A palletizing robot keeps its wrist level with a rod that runs above the forearm, from a crank at the elbow to the wrist. This is that rod.

- Pivot axes parallel, 1200 mm apart, the same as the forearm's.
- Each end turns on a fixed pin. Measured from the end's face on the pin's side, the pin carries a 55 × 6 mm seal at 0, 35 × 55 × 14 mm taper bearings at 6 and 25.2 mm, and a 52 mm nut; it ends at 50 mm.
- Two 2.5 mm snap rings for a 55 mm bore lie between the bearings' outer rings.
- A cap, 84 mm across with a 62 mm spigot 6 mm long, closes the outer side.
- The two pins enter from opposite sides.
- Load: 3 kN steady pull, 8 kN either way in braking, 14 kN pull once in a crash.
- 45 mm is free below the line between the pins.
- Outdoor-grade paint; 300 a year.

Push, not pull, decides the section: a rod 1200 mm long can buckle sideways. I sand cast it in ductile iron as an I, 72 mm deep and 34 thick, with 8 mm flanges and a 9 mm web. Its weak axis has 55,800 mm⁴, so it buckles at π² × 170,000 × 55,800 / 1200² = 65 kN, eight times the braking load. The crash pull gives 14,000 / 1048 = 13 MPa. Four cross ribs tie the flanges together.

The eyes are 88 mm across and 50 wide, which leaves 15 mm of iron round the snap rings' 58 mm groove. One straight bore takes the seal and both bearings, so they line up from a single cut; it opens to 62 mm for the cap. The second eye is bored from the other side. A 5.5 mm hole in each eye, 39 mm from its centre, clamps the casting for machining and ends up under the cap.

The model, in CadQuery:

```python
"""Upper link, laid on its side: x runs from the wrist's pin to the crank's, and z along the pins."""

import math
import cadquery as cq


class Sizes:
    """The named sizes of one piece or unit."""


FOREARM = 1200
DRAFT = 1.5
POCKET_DRAFT = 3
LEAD_IN, EDGE_BREAK = 1, 0.5
CUP_PRESS = 0.05


class EYE_HOLE(Sizes):  # the hole in each eye by which the casting is clamped for machining; the cap covers it
    d = 5.5
    r = 39


RUNNING_GAP = 2  # from the pin's shoulder to the eye's face; PIVOT's heights count from the shoulder


class LINK(Sizes):
    eye_d = 88
    eye_l = 50
    depth = 72
    thick = 34
    flange = 8
    web = 9
    rib = 9
    upper_ribs = (130, 444, 756, 1070)


class PIVOT(Sizes):
    bearing_d = 55
    bearing_w = 14
    first = 8
    stand_out = 0.1
    cap_seat_d = 62


class CIRCLIP(Sizes):  # two lie between an eye's cups; they have no lugs, and leave each cage 2.5 of room
    t = 2.5
    groove_d = 58
    groove_w = 5.15


PIVOT.cup_seat_d = PIVOT.bearing_d - CUP_PRESS
PIVOT.spacer = 2 * (CIRCLIP.t + PIVOT.stand_out)  # the press fit narrows each cup, so its cone stands out of it by this much more
PIVOT.second = PIVOT.first + PIVOT.bearing_w + PIVOT.spacer
PIVOT.nut_z = PIVOT.second + PIVOT.bearing_w
PIVOT.cap_floor = PIVOT.nut_z + 2
CIRCLIP.groove_z = PIVOT.second - (PIVOT.spacer + CIRCLIP.groove_w) / 2


def spun(profile):
    """A round body about z, from its (diameter, z) points."""
    return cq.Workplane("XZ").polyline([(d / 2, z) for d, z in profile]).close().revolve(360, (0, 0), (0, 1))


def eye_bore(length=LINK.eye_l):
    """One straight seat for the seal and both cups, the circlip's groove and the cap's seat, from the pin's side (z = 0) upward."""
    p, c, seat = PIVOT, LEAD_IN, PIVOT.cup_seat_d
    inner, outer, cap = (z - RUNNING_GAP for z in (CIRCLIP.groove_z, CIRCLIP.groove_z + CIRCLIP.groove_w, p.cap_floor))
    return spun([(0, -1), (seat + 2 * c, -1), (seat + 2 * c, 0), (seat, c), (seat, inner), (CIRCLIP.groove_d, inner), (CIRCLIP.groove_d, outer), (seat, outer),
                 (seat, cap), (p.cap_seat_d, cap), (p.cap_seat_d, length - c), (p.cap_seat_d + 2 * c, length), (p.cap_seat_d + 2 * c, length + 1), (0, length + 1)])


def half_eye():
    """The upper half of an eye, drafted, with the rim of its machined face chamfered."""
    top, slope = LINK.eye_l / 2, math.tan(math.radians(DRAFT))
    face_d = LINK.eye_d - 2 * top * slope
    drop = EDGE_BREAK / (1 - slope)  # the 45 degree chamfer runs down to the drafted wall
    return spun([(0, 0), (LINK.eye_d, 0), (face_d - 2 * EDGE_BREAK + 2 * drop, top - drop), (face_d - 2 * EDGE_BREAK, top), (0, top)])


def link_casting(length, ribs):
    """An I-section link along x, with cross ribs."""
    k = LINK
    bays = (
        cq.Sketch()
        .push([(length / 2, 0)])
        .rect(length, k.depth - 2 * k.flange)
        .reset()
        .push([cq.Location((0, 0, 0), (0, 0, 1), 180), cq.Location((length, 0, 0))])
        .circle(k.eye_d / 2 + 1, mode="s")
        .reset()
        .push([(x, 0) for x in ribs])
        .rect(k.rib, 2 * k.depth, mode="s")
        .reset()
        .vertices()
        .fillet(5)
    )
    pockets = (
        cq.Workplane("XY")
        .placeSketch(bays)
        .extrude((k.thick - k.web) / 2, taper=POCKET_DRAFT)
        .faces(">Z")
        .edges()
        .fillet(3)
        .mirror("XY")
        .translate((0, 0, k.thick / 2))
    )
    half = (
        cq.Workplane("XY", origin=(length / 2, 0, 0))
        .rect(length, k.depth)
        .extrude(k.thick / 2, taper=DRAFT)
        .faces(">Z")
        .edges()
        .fillet(2)
        .cut(pockets)
        .union(half_eye())
        .union(half_eye().translate((length, 0, 0)))
    )
    return half.union(half.mirror("XY"))


def bored_link(length, ribs):
    """The eye at x = 0 takes its pin from below, the other from above."""
    clamp_holes = (
        cq.Workplane("XY", origin=(0, 0, -LINK.eye_l / 2 - 1))
        .pushPoints([(EYE_HOLE.r, 0), (length - EYE_HOLE.r, 0)])
        .circle(EYE_HOLE.d / 2)
        .extrude(LINK.eye_l + 2)
    )
    return (
        link_casting(length, ribs)
        .cut(eye_bore().translate((0, 0, -LINK.eye_l / 2)))
        .cut(eye_bore().mirror("XY").translate((length, 0, LINK.eye_l / 2)))
        .cut(clamp_holes)
    )


UPPER_LINK = (FOREARM, LINK.upper_ribs)

result = bored_link(*UPPER_LINK)
```
